A hinged cover closes the front of an indoor switch box to IP40 and opens at least 90 degrees for changing fuses. 2,000 are needed a year.

Datum: handle end of the body (y), centre line (a), back of the box (h); mm.
- The box is 420 wide, runs from y -1.5 to 549.5 over its end walls, and has its rim at h 283.5.
- It swings on two M6 screws at y 561, h 276, on hinge ears with outer faces at a ±209.2 and 1.6 washers.
- A latch tab 3 thick stands at y 13.7, from a -17 to 9.3. Its barb reaches a 14 and must hook over the cover; it swings 6 toward -a to release. A shoulder on the tab stands 0.8 behind the cover, from a -28 to -17.
- A turning M6 screw sits at a -59, y 47, with its stop held by two 4 mm rivets at a -81 and -137, y 20.
- An M5 earth stud sits at a -20, y 522.

A shallow pan that laps over the rim, with its corners welded shut and its latch slot masked over the full width, should keep out a 1 mm wire without a gasket; a test must show it. It is 1.5 mm DC01 steel, laser cut, folded, welded at the corners and powder coated, 425 x 556 mm outside, with 1 mm to the box on each side.

The skirts are 20 mm deep and overlap the rim by 17.5 mm. At the hinge end the skirt is only 10 mm deep and stops level with the pivots. Anything below the pivots would swing toward the end wall as the cover opens, and only 1 mm is free there. The side skirts run on past the box to y 569 and carry the pivot holes, so no separate hinge is needed.

The four corners are welded shut to 10 mm behind the cover's face, and ground flush before coating. Folding alone would leave a hole 3 mm square where the bends meet. It would lead past the lap straight to the gap over the rim, which at 1 mm is no narrower than the wire. At the hinge end a slot 1.5 mm wide would also run on from the hole to the skirt's edge, so the welds are as deep as that skirt. At the handle end the rest of the seam is 0.5 mm wide, too narrow for the wire, and stays open. Inside, the welds fill the 3 mm square and still clear the box by 1 mm.

The latch slot is 37 x 4.6 mm, from a -27 to 10. The barb overlaps its edge by 4 mm, and the spare length lets the tab swing clear. The tab's shoulder masks that length from behind, but it is only 3 mm wide under a slot of 4.6 mm. It leaves 0.8 mm on each side and stands 0.8 mm behind the cover, so at a slant the way past it is √(0.8² + 0.8²) = 1.1 mm wide, and as drawn the wire gets in. A strip 3 mm thick must be welded to each face of the tab, level with the shoulder, from a -28 to -12. The strips reach 2.2 mm under the cover beyond the slot's edges and leave the wire only 0.8 mm; the test must probe there too.

The model, in CadQuery:

```python
"""Cover, lying on its outer face: x = -a, y as in the brief, z = 286 - h."""

import math

import cadquery as cq

SHEET = 1.5
BEND = 2 * SHEET
CLINCH5 = 5
LENGTH = 548
DEPTH = 286
COVER_HALF, COVER_LIP, COVER_OVER = 212.5, 20, 4
HINGE_H = 276
HINGE_Y = 561
COVER_BOND = (-20, 522)
HASP_A, HASP_Y, HASP_SLOT = (-17, 14), 13.7, -27
LATCH_BITE = 4
CATCH_A = -59
CATCH_Y = 47
STOP_RIVETS = ((22, -27), (78, -27))


def channel(plane, origin, u0, u1, length):
    """Extrudes a sheet from u0 to u1 with both its edges bent up."""
    k = math.sqrt(0.5)
    a, b = u0 + BEND, u1 - BEND
    return (
        cq.Workplane(plane, origin=origin)
        .moveTo(u0, BEND)
        .threePointArc((a - BEND * k, BEND - BEND * k), (a, 0))
        .lineTo(b, 0)
        .threePointArc((b + BEND * k, BEND - BEND * k), (u1, BEND))
        .lineTo(u1 - SHEET, BEND)
        .threePointArc((b + SHEET * k, BEND - SHEET * k), (b, SHEET))
        .lineTo(a, SHEET)
        .threePointArc((a - SHEET * k, BEND - SHEET * k), (u0 + SHEET, BEND))
        .close()
        .extrude(length)
    )


w, l, lip = COVER_HALF - BEND, LENGTH / 2 + COVER_OVER - BEND, COVER_LIP - BEND
pivot, middle = HINGE_Y - LENGTH / 2, LENGTH / 2
front, back = middle - l - BEND, middle + l + BEND

# sheet with its four bends
p = channel("XZ", (0, middle + l, 0), -COVER_HALF, COVER_HALF, 2 * l).union(
    channel("YZ", (-w, 0, 0), front, back, 2 * w)
)

# front and back flanges
front_flange = (
    cq.Workplane("XZ", origin=(0, front + SHEET, BEND))
    .polyline([(-w, 0), (w, 0), (w + 1, 1), (w + 1, lip), (-w - 1, lip), (-w - 1, 1)])
    .close()
    .extrude(SHEET)
)
back_flange = (
    cq.Workplane("XZ", origin=(0, back, BEND))
    .rect(2 * w, DEPTH - HINGE_H - BEND, centered=(True, False))
    .extrude(SHEET)
)

# side flanges
side = (
    cq.Workplane("YZ", origin=(-COVER_HALF, middle, BEND))
    .polyline([
        (-l, 0), (l, 0), (l, 0.5), (pivot + 8, 0.5), (pivot + 8, lip),
        (-l - BEND, lip), (-l - BEND, 0.5), (-l, 0.5),
    ])
    .close()
    .extrude(SHEET)
    .edges("|X and >Y").fillet(6)
    .edges("|X and <Y and >Z").fillet(1)
)
p = p.union(front_flange).union(back_flange).union(side).union(side.mirror("YZ"))

# corner welds, as deep as the back flange and ground flush with the bends
corners = (
    cq.Workplane("XY", origin=(0, middle, 0))
    .rect(2 * w + BEND, 2 * l + BEND, forConstruction=True)
    .vertices()
    .rect(BEND, BEND)
    .extrude(DEPTH - HINGE_H, both=True)
)
welds = (
    cq.Workplane("XY", origin=(0, middle, 0))
    .rect(2 * COVER_HALF, back - front)
    .extrude(DEPTH - HINGE_H)
    .edges("<Z").fillet(BEND)
    .intersect(corners)
)
p = p.union(welds)

# hinge holes
p = p.cut(
    cq.Workplane("YZ", origin=(0, HINGE_Y, DEPTH - HINGE_H))
    .circle(6.3 / 2)
    .extrude(COVER_HALF + 1, both=True)
)

# holes and slot
holes = [(-CATCH_A, CATCH_Y, 6.4), (-COVER_BOND[0], COVER_BOND[1], CLINCH5)]
holes += [(x - CATCH_A, y + CATCH_Y, 4.1) for x, y in STOP_RIVETS]
for x, y, d in holes:
    p = p.cut(cq.Workplane("XY").center(x, y).circle(d / 2).extrude(SHEET))

slot_x0, slot_x1 = LATCH_BITE - HASP_A[1], -HASP_SLOT
p = p.cut(
    cq.Workplane("XY")
    .center((slot_x0 + slot_x1) / 2, HASP_Y)
    .rect(slot_x1 - slot_x0, 2 * 2.3)
    .extrude(SHEET)
    .edges("|Z").fillet(0.5)
)

result = p
```
